- Cross wall of a forklift's lifting carriage. It holds the two cylinders that tilt the forks.
- Datum: mast centreline x = 0, ground z = 0, carriage down, in mm.
- It fits between two side plates, inner faces at x = ±332.
- Cylinders bolt to its rear face at x = ±281, z = 260. Each has four M10 threads at ±26 across and ±36 up. Their 40 rams work forward through the wall.
- Each cylinder can push 35 kN, and the reaction pulls it off the wall.
- Two 8 mm hoses come down the front face and must pass to the rear near x = 0, z = 300. Their clamp needs an M5 thread at x = -27, z = 400.
- A lug for the lifting chains meets the rear face at z = 370 to 390.
- 30 a year.

The cylinders pull backward close to the side plates, so the wall bends between them. Each 35 kN acts 51 mm from its side, which gives 1.8 kN m. The plate is 664 by 230 mm and 20 thick. The weakest section is at the hose window, where 170 mm of height remains and the stress is about 158 MPa, without counting the lug. S355 carries that.

Ram holes of 44 leave 2 mm all round. Eight 11 mm holes pass the M10 screws from the front; each screw sees about 9 kN.

The wall runs from z = 185 to 415, past the lug, so that the lug is welded to it on both faces. A 70 by 60 window with R15 corners takes the hoses through without a sharp bend.

One laser-cut plate serves, with a single tapped hole for the clamp.

The model, in FreeCAD:

```python
"""Carriage wall, drawn lying flat: X is the brief's x, Y the height above the ground, and Z runs forward from the rear face."""

import FreeCAD as App
import Part
from FreeCAD import Vector

PLATE_T = 20
RAIL_H = 60
RAIL_GAP = 4
TROLLEY_X = 546
SHIM_T = 2
MAST_X = TROLLEY_X - SHIM_T  # backs of the outer rails
OUTER_X = MAST_X - RAIL_H  # flange tips of each rail
INNER_X = OUTER_X - 2 * (RAIL_H + RAIL_GAP)
CLAMP_SCREW = 27
CARRIAGE_X = INNER_X - RAIL_GAP - PLATE_T
CARRIAGE_LUG_Z = 370
TILT_Z = 260
TILT_X = 281
TILT_SCREWS = [(a, b) for a in (-26, 26) for b in (-36, 36)]
CARRIAGE_WAY = (0, 300)
CLEAR = {3: 3.4, 4: 4.5, 5: 5.5, 6: 6.6, 8: 9, 10: 11, 12: 13.5, 16: 17.5, 20: 22}
SIDES = (1, -1)


def panel(x0, x1, y0, y1, radius=0):
    box = Part.makeBox(x1 - x0, y1 - y0, PLATE_T, Vector(x0, y0, 0))
    if radius:
        corners = [e for e in box.Edges if e.BoundBox.ZLength > PLATE_T / 2]
        box = box.makeFillet(radius, corners)
    return box


def window(at, size, radius):
    return panel(at[0] - size[0] / 2, at[0] + size[0] / 2, at[1] - size[1] / 2, at[1] + size[1] / 2, radius)


def holes(d, points):
    return [Part.makeCylinder(d / 2, PLATE_T, Vector(x, y, 0)) for x, y in points]


def about(centre, points):
    return [(centre[0] + x, centre[1] + y) for x, y in points]


def both(points):
    return [(s * x, y) for s in SIDES for x, y in points]


CARRIAGE_CLAMP_Z = CARRIAGE_LUG_Z + 30

cuts = holes(44, both([(TILT_X, TILT_Z)]))
cuts.append(window(CARRIAGE_WAY, (70, 60), 15))
cuts += holes(CLEAR[10], both(about((TILT_X, TILT_Z), TILT_SCREWS)))
cuts += holes(5, [(-CLAMP_SCREW, CARRIAGE_CLAMP_Z)])

result = panel(-CARRIAGE_X, CARRIAGE_X, 185, CARRIAGE_LUG_Z + 45).cut(cuts)
Part.show(result)
```
